Right-hand plate of a breaker's spring mechanism, indoors, 3,000 a year. Its inner face is 35 right of the middle; it bolts to a moulded case with its front at y 122. All mm; positions y/z run rearward from the fascia and up from the shelf.

It carries a 20 bush at 58/116, a 19 bearing at 30/278 and 10 pivots at 30/158, 72/238, 31/222 and 24/202. A 20 shaft enters from behind to 110/238, an 8 pin sideways at 110/208; a 14 shaft passes at 85/81. Studs: 8 at 36.6/87.1, 10 at 94/114.2, 6 at 114/130, 3 at 74.2/90.4, 64.9/187.4, 43.5/196, 40.1/232.3 and 59.6/265.9. A spring seat's tenon fills y 94 to 117, z 34 to 42. M5 spacers: 26/50, 72/40, 98/281. M6 case bolts: x 50, z 66 and 272. A sheet-metal deck lies over the plate, its underside at z 290. Pivot 72/238 presses with up to 5 kN.

Nearly everything in the mechanism finds its place in this plate, so hole positions matter most. I laser-cut it from 4 mm S355, bend it, and then ream the bearing and pin holes in one jig, so bending can't shift them. The worst pivot gives 5,000 / (10 x 4) = 125 MPa of bearing pressure, well within the steel.

Two tabs, 24 high, fold outward to x 60 and lie flat on the case at y 122; the M6 bolts go through them. Cut-outs round the tabs free their bends from the plate.

The rear shaft has to enter from behind, so its seat is a slot 20.1 wide, open at the rear edge. The upper tab's cut-out starts at z 256, which leaves a tongue 7.95 wide and 10 long above this slot, and 4 free below the tab. Started at z 250, it would leave a tongue only 1.95 wide, less than half the plate's thickness, which the laser's heat or a knock could bend into the shaft's way. The sideways pin gets a 10 mm hole to pass through, and the 14 mm shaft a clear hole of 15. A rectangular window takes the seat's tenon, with 0.1 to spare at each end. Zinc plating protects the plate.

The part in OpenSCAD (millimetres):

```openscad
// Right frame plate.

$fn = 96;
eps = 0.01;

function polar(centre, r, angle) = centre + r * [cos(angle), sin(angle)];
function heading(p, q) = atan2(q[1] - p[1], q[0] - p[0]);
function swung(p, centre, angle) = polar(centre, norm(p - centre), heading(centre, p) + angle);

CASE_FRONT = 122;
BOLT_X = 50;
BOLT_Z = [66, 272];
DECK_Z = 290;
FRAME_IN = 35;
FRAME_T = 4;
TRIP_BEARING_D = 19;
FRAME_SPACERS = [[26, 50], [72, 40], [98, 281]];
CAMSHAFT = [58, 116];
LEVER_PIVOT = [30, 158];
SPRING_SEAT = [112.5, 42];
SEAT_T = 8;
SEAT_TENON = [94, 117];
POLE_SHAFT = [110, 238];
POLE_SHAFT_D = 20;
CRANK_R = 30;
CRANK_OPEN = polar(POLE_SHAFT, CRANK_R, -90);
TRIP_PIVOT = [72, 238];
PAWL_PIVOT = [31, 222];
CLOSE_SHAFT = [24, 202];
TRIP_SHAFT = [30, 278];
RELEASE_TURN = 17;
RATCHET_TEETH = 24;
DRIVE_PAWL = polar(CAMSHAFT, 36, 20);
PAWL_POST = CAMSHAFT + [26, 21];
PAWL_LASH = 3.5;
HOLDING_TURN = 14 * 360 / RATCHET_TEETH + PAWL_LASH;  // while the holding pawl bears, the drive pawl has its lash to drop in
HOLDING_PAWL = swung(DRIVE_PAWL, CAMSHAFT, HOLDING_TURN);
HOLDING_POST = swung(PAWL_POST, CAMSHAFT, HOLDING_TURN);
STOP_D = 12;
PAWL_EYE = 8;
POST_D = 3;
LATCH_SPAN = 27;
CROSS_PIN_NECK = 16.3;
HOLDING_ANCHOR = polar(HOLDING_POST, LATCH_SPAN, HOLDING_TURN + 160);
CLOSING_POST = [38, 185];
CLOSING_STEM = [34.6, 42];
CLOSING_STOP = [CLOSING_STEM[1] + POST_D / 2, 196];
CLOSING_ANCHOR = polar(CLOSING_POST, LATCH_SPAN, 5);
CLOSE_SHAFT_EYE = polar(CLOSE_SHAFT, CROSS_PIN_NECK, RELEASE_TURN / 2);
TRIP_SHAFT_EYE = polar(TRIP_SHAFT, CROSS_PIN_NECK, RELEASE_TURN / 2 - 90);
CLOSE_SHAFT_ANCHOR = polar(CLOSE_SHAFT_EYE, LATCH_SPAN + 0.9, 90);
TRIP_SHAFT_ANCHOR = polar(TRIP_SHAFT_EYE, LATCH_SPAN + 0.5, RELEASE_TURN / 2);
HANDLE_STOP = swung(DRIVE_PAWL, CAMSHAFT, -asin((PAWL_EYE + STOP_D / 2) / norm(DRIVE_PAWL - CAMSHAFT)));
HANDLE_ANCHOR = [114, 130];
CROSS_SHAFT = [85, 81];
CROSS_D = 14;
SNUG = 0.02;
POST_HOLE = POST_D - SNUG;

function flat(c) = [c[0], c[1]];
function unit(v) = v / norm(v);

// The arc of radius r in the right-angled corner b between a and c.
function rounded(a, b, c, r) =
    let (p = unit(a - b), q = unit(c - b))
    [for (t = [0 : 360 / $fn : 90]) b + r * (p + q - q * cos(t) - p * sin(t))];

// A polygon with right-angled corners; a third number rounds that corner.
module outline(corners) {
    n = len(corners);
    polygon([
        for (i = [0 : n - 1])
            let (c = corners[i])
            each len(c) > 2
                ? rounded(flat(corners[(i + n - 1) % n]), flat(c), flat(corners[(i + 1) % n]), c[2])
                : [c]
    ]);
}

module discs(places, d) {
    for (place = places)
        translate(place) circle(d = d);
}

module slot(p, q, width) {
    hull() discs([p, q], width);
}

// The plate in (y, z), with its openings.
module plate_profile() {
    rear = CASE_FRONT - 2;
    relief = CASE_FRONT - 12;
    difference() {
        outline([
            [16, 39, 5], [40, 39, 2], [40, 24, 3], [rear + 1.5, 24],
            [rear + 1.5, 215], [rear, 215], [rear, DECK_Z], [16, DECK_Z, 8]
        ]);
        translate([relief, BOLT_Z[1] - 16]) square([20, 38]);  // leaves a stout tongue above the rear shaft's slot
        translate([relief, BOLT_Z[0] - 16]) square([12, 32]);
        slot(POLE_SHAFT, POLE_SHAFT + [20, 0], POLE_SHAFT_D + 0.1);
        discs([CAMSHAFT], 20);
        discs([CROSS_SHAFT], CROSS_D + 1);
        discs([LEVER_PIVOT, TRIP_PIVOT, PAWL_PIVOT, CLOSE_SHAFT, CRANK_OPEN], 10);
        discs([TRIP_SHAFT], TRIP_BEARING_D - SNUG / 2);
        translate([SEAT_TENON[0] - 0.1, SPRING_SEAT[1] - SEAT_T])
            square([SEAT_TENON[1] - SEAT_TENON[0] + 0.2, SEAT_T + 0.5]);
        discs(FRAME_SPACERS, 5.5);
        discs([HOLDING_PAWL], 8);
        discs([HANDLE_STOP], 10);
        discs([HANDLE_ANCHOR], 6 - SNUG);
        discs([HOLDING_ANCHOR, CLOSING_ANCHOR, CLOSING_STOP, CLOSE_SHAFT_ANCHOR, TRIP_SHAFT_ANCHOR], POST_HOLE);
    }
}

// A bent lug with its bolt hole, centred on z = 0.
module lug() {
    start = CASE_FRONT - 13;
    inside = FRAME_IN + FRAME_T;
    difference() {
        linear_extrude(24, center = true)
            outline([
                [inside, start], [inside, CASE_FRONT - FRAME_T, 4],
                [60, CASE_FRONT - FRAME_T], [60, CASE_FRONT],
                [FRAME_IN, CASE_FRONT, 4 + FRAME_T], [FRAME_IN, start]
            ]);
        translate([BOLT_X, CASE_FRONT - FRAME_T / 2, 0])
            rotate([90, 0, 0])
                cylinder(d = 6.6, h = FRAME_T + 2 * eps, center = true);
    }
}

union() {
    translate([FRAME_IN, 0, 0])
        rotate([90, 0, 90])
            linear_extrude(FRAME_T) plate_profile();
    for (z = BOLT_Z)
        translate([0, 0, z]) lug();
}
```
